Between a motor's first gear and the wheel's internal ring gear, this shaft turns at 659 rpm in grease and passes on 14.5 Nm, or 29 at peak. Stations along it are fixed: it drives a 76-tooth ring, module 2, profile shift 0.5, tips cut to 150.4 mm, at 24 to 44 on 64 mm centres; it runs in a 20 mm needle bearing at 45.8 to 57.8, with a thrust washer of 20.1 mm bore at 58 to 59, and a 12 mm bore ball bearing at 74.5 to 82.5; and it carries a gear of 17 mm bore at 59.2 to 73.2 with a 5 × 12 mm key. Nothing can support it beyond the ring gear, the ring slides on from that end, the bearings may tilt it by up to 3 mrad, and 1,500 are made a year without tooth grinding.

The ratio needs a small pinion, and 12 teeth are cut in the shaft itself. Without profile shift so few teeth would be undercut; the ring's shift of 0.5 avoids that. I shorten the tips by 0.2 mm to keep them 0.8 mm wide.

The pinion overhangs its needle bearing by 17.3 mm. At peak, 2.6 kN × 17.3 mm on a 20 mm journal is 57 MPa, which is modest. The tilt is the real trouble, because it would load one end of the teeth. I crown each flank by 0.02 mm over the 10 mm from its middle to either end. At 3 mrad, contact then moves 0.003 × 10² / (2 × 0.02) = 7.5 mm from the middle: far off centre, and 2.5 mm short of the pinion's end. That is only the middle of the contact. At 14.5 Nm the teeth give by about 0.01 mm, which spreads it by 10 × √(0.01 / 0.02) = 7 mm to either side, so the end does take load. The crown eases that load but doesn't remove it.

Needles run directly on the journal, so it must be hard and ground. That and the teeth settle on 16MnCr5, turned, hobbed and case-hardened. From the pinion the diameters step down, 20, 17 and 12 mm, and everything goes on from one end. The pinion's free tooth ends are chamfered 0.8 mm to enter the ring.

The model, in build123d:

```python
"""Countershaft."""

import math
from collections import namedtuple
from build123d import *

Gear = namedtuple("Gear", "module teeth helix shift backlash start end topped crown", defaults=(0, 0))
Bearing = namedtuple("Bearing", "bore outside width")
Keyway = namedtuple("Keyway", "width depth length middle")
TIGHT = 0.01
PRESS = 0.03
CENTRES = 64
HELIX = math.degrees(math.acos(1.25 * (18 + 82) / 2 / CENTRES))
HELICAL_GEAR = Gear(1.25, 82, -HELIX, 0, 0.08, 59.2, 73.2)
WHEEL_PINION = Gear(2, 12, 0, 0.5, 0.06, 24.5, 44.5, topped=0.2, crown=0.02)  # tip lands of 0.8; crowned for 3 mrad of tilt
TOOTH_CHAMFER = 0.8  # on the ends that slide into mesh
GEAR_BORE = 17
GEAR_KEY = Keyway(5, 3, 12, (HELICAL_GEAR.start + HELICAL_GEAR.end) / 2)  # DIN 6885
NEEDLE_BEARING = Bearing(20, 26, 12)
COUNTER_BEARING, COUNTER_BEARING_AT = Bearing(12, 28, 8), 74.5  # 6001


def polar(radius, angle, up=0):
    return radius * math.cos(math.radians(angle)), up + radius * math.sin(math.radians(angle))


def pitch_d(gear):
    return gear.module * gear.teeth / math.cos(math.radians(gear.helix))


def tip_d(gear):
    return pitch_d(gear) + 2 * gear.module * (gear.shift + 1) - 2 * gear.topped


def root_d(gear):
    return pitch_d(gear) + 2 * gear.module * (gear.shift - 1.25)


def twist(gear, length):
    return math.degrees(2 * length * math.tan(math.radians(gear.helix)) / pitch_d(gear))


UP = (Align.CENTER, Align.CENTER, Align.MIN)


def chamfered(profile):
    """The profile's points as (radius, station), with each chamfer worked out."""
    spots, points = [Vector(p[0] / 2, p[1]) for p in profile], []
    for k, (spot, given) in enumerate(zip(spots, profile)):
        sides = (spots[k - 1], spots[(k + 1) % len(spots)])
        points += [spot + (side - spot).normalized() * given[2] for side in sides] if len(given) > 2 else [spot]
    return [(p.X, p.Y) for p in points]


def half_section(profile):
    with BuildSketch(Plane.XZ) as section:
        with BuildLine():
            Polyline(chamfered(profile), close=True)
        make_face()
    return section.sketch


def turned(profile):
    with BuildPart() as body:
        revolve(half_section(profile), Axis.Z)
    return body.part


def facing(station, way=1):
    """A plane across the shaft that looks along +z (1) or -z (-1)."""
    return Plane((0, 0, station), x_dir=(way, 0, 0), z_dir=(0, 0, way))


def keyseat(key, shaft_d):
    with BuildPart() as seat:
        with BuildSketch(Plane((shaft_d / 2 - key.depth, 0, key.middle), x_dir=(0, 0, 1), z_dir=(1, 0, 0))):
            SlotOverall(key.length, key.width)
        extrude(amount=2 * key.depth)
    return seat.part


def flank_points(gear, root_r, tip_r, steps=5):
    """One involute flank from root to tip, as (radius, angle from the tooth's middle)."""
    normal = math.radians(20)
    across = math.atan(math.tan(normal) / math.cos(math.radians(gear.helix)))
    base_r = pitch_d(gear) / 2 * math.cos(across)
    half = (math.pi / 2 + 2 * gear.shift * math.tan(normal)) / gear.teeth - gear.backlash / pitch_d(gear) + math.tan(across) - across
    first, last = (math.sqrt(max(r / base_r, 1) ** 2 - 1) for r in (root_r, tip_r))
    rolls = [math.sqrt(first ** 2 + (last ** 2 - first ** 2) * k / steps) for k in range(steps + 1)]
    return [(base_r * math.hypot(1, t), math.degrees(half - t + math.atan(t))) for t in rolls]


def tooth_outline(gear, root_r, tip_r, turn):
    """All the teeth across the gear's first face; one stands at the angle turn."""
    flank, step = flank_points(gear, root_r, tip_r), 360 / gear.teeth
    foot = flank[0][1]
    with BuildLine() as tooth:
        for side in (-1, 1):
            Spline([polar(r, side * a) for r, a in flank])
            if flank[0][0] > root_r + 0.01:
                Line(polar(root_r, side * foot), polar(flank[0][0], side * foot))
        ThreePointArc(*(polar(tip_r, side * flank[-1][1]) for side in (-1, 0, 1)))
        ThreePointArc(*(polar(root_r, a) for a in (foot, step / 2, step - foot)))
    rim = Wire([edge.rotate(Axis.Z, turn + k * step) for k in range(gear.teeth) for edge in tooth.edges()])
    return Face(rim).translate((0, 0, gear.start))


def toothed(gear, turn=0):
    """The solid of an outer gear's teeth; in the middle of the first mesh one stands at the angle turn."""
    width, radii = gear.end - gear.start, (root_d(gear) / 2, tip_d(gear) / 2)
    if gear.helix:
        face = tooth_outline(gear, *radii, turn - twist(gear, GEAR_KEY.middle - gear.start))
        return Solid.extrude_linear_with_rotation(face, (0, 0, gear.start), (0, 0, width), twist(gear, width))
    sections = [gear._replace(start=gear.start + k * width / 2, backlash=gear.backlash + 2 * gear.crown * abs(k - 1)) for k in range(3)]
    return Solid.make_loft([tooth_outline(section, *radii, turn).outer_wire() for section in sections])


def tooth_chamfer(gear, face):
    """What the chamfer takes off the tips at that face."""
    way = 1 if face == gear.start else -1
    return turned([(tip_d(gear) - 2 * TOOTH_CHAMFER - 2, face - way), (tip_d(gear) + 2, face - way), (tip_d(gear) + 2, face + way * (TOOTH_CHAMFER + 1))])


CENTRE_DEPTH = 3.5
COUNTER_TO = COUNTER_BEARING_AT + COUNTER_BEARING.width - 0.3
NEEDLE_JOURNAL_D = NEEDLE_BEARING.bore  # js5
COUNTERSHAFT = [(tip_d(WHEEL_PINION), WHEEL_PINION.start, TOOTH_CHAMFER), (tip_d(WHEEL_PINION), WHEEL_PINION.end), (NEEDLE_JOURNAL_D, WHEEL_PINION.end),
                (NEEDLE_JOURNAL_D, HELICAL_GEAR.start, 0.4), (GEAR_BORE + PRESS, HELICAL_GEAR.start), (GEAR_BORE + PRESS, COUNTER_BEARING_AT, 0.7),
                (COUNTER_BEARING.bore + TIGHT, COUNTER_BEARING_AT), (COUNTER_BEARING.bore + TIGHT, COUNTER_TO, 0.5)]


def pinion_shaft(profile, gear, turn, leading):
    """A turned shaft with centre holes, and teeth cut in its collar; their leading end is chamfered."""
    start, end = profile[0][1], profile[-1][1]
    with BuildPart() as shaft:
        revolve(half_section([(0, start), *profile, (0, end)]), Axis.Z)
        with Locations((0, 0, gear.start)):
            Cylinder(tip_d(gear), gear.end - gear.start, align=UP, mode=Mode.SUBTRACT)
        add(toothed(gear, turn))
        add(tooth_chamfer(gear, leading), mode=Mode.SUBTRACT)
        with Locations(facing(start), facing(end, -1)):
            Cone(CENTRE_DEPTH * math.tan(math.radians(30)), 0, CENTRE_DEPTH, align=UP, mode=Mode.SUBTRACT)
    return shaft.part


with BuildPart() as shaft:
    add(pinion_shaft(COUNTERSHAFT, WHEEL_PINION, 90, WHEEL_PINION.start))
    add(keyseat(GEAR_KEY, GEAR_BORE), mode=Mode.SUBTRACT)

result = shaft.part
```
